From below, this lever presses a wheel against the front edge of a carrier tape, so that the feed roller above can pull it. Datums are the pivot's axis and the middle plane of its fork, seen from the front with the lever closed.

- Pivot: a 5 mm pin, fixed in a fork 8 mm wide that reaches 8 mm to either side of the axis.
- Wheel: 24 mm across, axis 38 mm left and 15 mm up, from 9.5 to 1.5 mm behind the middle plane. Its 625 bearing is flush with the wheel's front face. Tape pockets pass right behind the wheel, so nothing may reach further back.
- Air cylinder: double-acting, 121 N at 6 bar, stroke 10 mm, body 19 mm, nose M10 x 1 and 7 mm long. It rides on the lever and pushes to the right against the fork's left face, which runs down to 48 mm below the axis.

The wheel needs about 110 N. When air draws the rod back, the lever must fall open by 10 degrees. Make 200 a year.

The wheel's 38 mm arm and the cylinder's 121 N fix the other arm. With the cylinder 35 mm below the pivot, the wheel presses with 121 × 35 / 38 = 111 N. Wheel and cylinder both hang to the left of the pivot, so their weight opens the lever once air has drawn the rod back. Their weight alone can't be trusted to push the rod in against its seals: with no air at all, the lever may stay shut.

It is milled from 6061, from both sides, and is 19 mm wide like the cylinder. At the pivot it narrows to a 7.8 mm tongue, which leaves 0.1 mm to each cheek of the fork.

The wheel runs in a 27 mm round recess, with 1.5 mm of air around it. A raised seat of 8 mm touches only the bearing's inner ring, and an M5 thread behind it takes the wheel's screw. The lever's rear face stays 2.3 mm short of the wheel's, clear of the pockets.

The cylinder screws into a plate 7 mm thick, as long as its nose. Where the plate meets the body it sees 121 × 24.5 / (19 × 7² / 6) = 19 MPa.

CAD program (FreeCAD, mm):

```python
"""Front pinch lever, closed. The origin is on the pivot's axis, 7.5 mm behind the fork's middle plane; x runs to the right, y to the rear and z up."""

import math

import FreeCAD as App
import Part
from FreeCAD import Vector

TAPE_Z = 175
REAR, FORE = 1, -1  # the two sides of the track, as the way outward along y
EDGE_V = {REAR: 0, FORE: -2}
FEED_X = -48
PIVOT_X = -10
PIVOT_Z = 148
WHEEL_D = 24
WHEEL_W = 8
WHEEL_ON_LEVER = (FEED_X - PIVOT_X, TAPE_Z - WHEEL_D / 2 - PIVOT_Z)
LEVER_V, LEVER_W, LEVER_FACE, LEVER_DROP = 0.3, 19, -33, 35
TONGUE_V = (3.6, 11.4)
PIVOT_EYE_D = 5.05
PINCH_NOSE = 10


def block(xs, ys, zs):
    return Part.makeBox(abs(xs[1] - xs[0]), abs(ys[1] - ys[0]), abs(zs[1] - zs[0]),
                        Vector(min(xs), min(ys), min(zs)))


def outline(y, *points):
    """A face at y through corners (x, z, radius), each rounded."""
    corners = [Vector(x, y, z) for x, z, r in points]
    arcs = []
    for i, corner in enumerate(corners):
        r = points[i][2]
        before = (corners[i - 1] - corner).normalize()
        after = (corners[(i + 1) % len(corners)] - corner).normalize()
        half = before.getAngle(after) / 2
        inset = r / math.tan(half)
        middle = (before + after).normalize() * (r / math.sin(half) - r)
        arcs.append(Part.Arc(corner + before * inset, corner + middle, corner + after * inset).toShape())
    edges = []
    for i, arc in enumerate(arcs):
        start = arcs[i - 1].Vertexes[-1].Point
        edges += [Part.LineSegment(start, arc.Vertexes[0].Point).toShape(), arc]
    return Part.Face(Part.Wire(edges))


side = FORE
outward, inward = Vector(0, side, 0), Vector(0, -side, 0)

u, w = WHEEL_ON_LEVER
back, foot, floor = LEVER_FACE + 7, -LEVER_DROP - 9, EDGE_V[side] + WHEEL_W + 1
axle = Vector(u, side * floor, w)

profile = outline(side * LEVER_V,
                  (6.5, -6.5, 6), (6.5, 6.5, 6), (-20, 6.5, 4), (u + 5, w + 7, 5), (u - 7, w + 7, 6), (u - 7, w - 7, 5),
                  (LEVER_FACE, -4, 4), (LEVER_FACE, foot, 1), (back, foot, 1), (back, -6.5, 4))
lever = profile.extrude(outward * LEVER_W)
for v0, v1 in ((0, TONGUE_V[0]), (TONGUE_V[1], LEVER_V + LEVER_W)):
    lever = lever.cut(block((-12, 7), (side * v0, side * v1), (-7, 7)))
lever = lever.cut(Part.makeCylinder((WHEEL_D + 3) / 2, floor, axle, inward))
lever = lever.fuse(Part.makeCylinder(8 / 2, 1, axle, inward))
lever = lever.cut(Part.makeCylinder(5 / 2, LEVER_W, axle + inward, outward))  # tapped M5
lever = lever.cut(Part.makeCylinder(PIVOT_EYE_D / 2, LEVER_W, Vector(0, 0, 0), outward))
nose = Vector(LEVER_FACE, side * (LEVER_V + LEVER_W / 2), -LEVER_DROP)
lever = lever.cut(Part.makeCylinder(PINCH_NOSE / 2, 7, nose, Vector(1, 0, 0)))  # tapped M10 x 1

result = lever.removeSplitter()
Part.show(result)
```
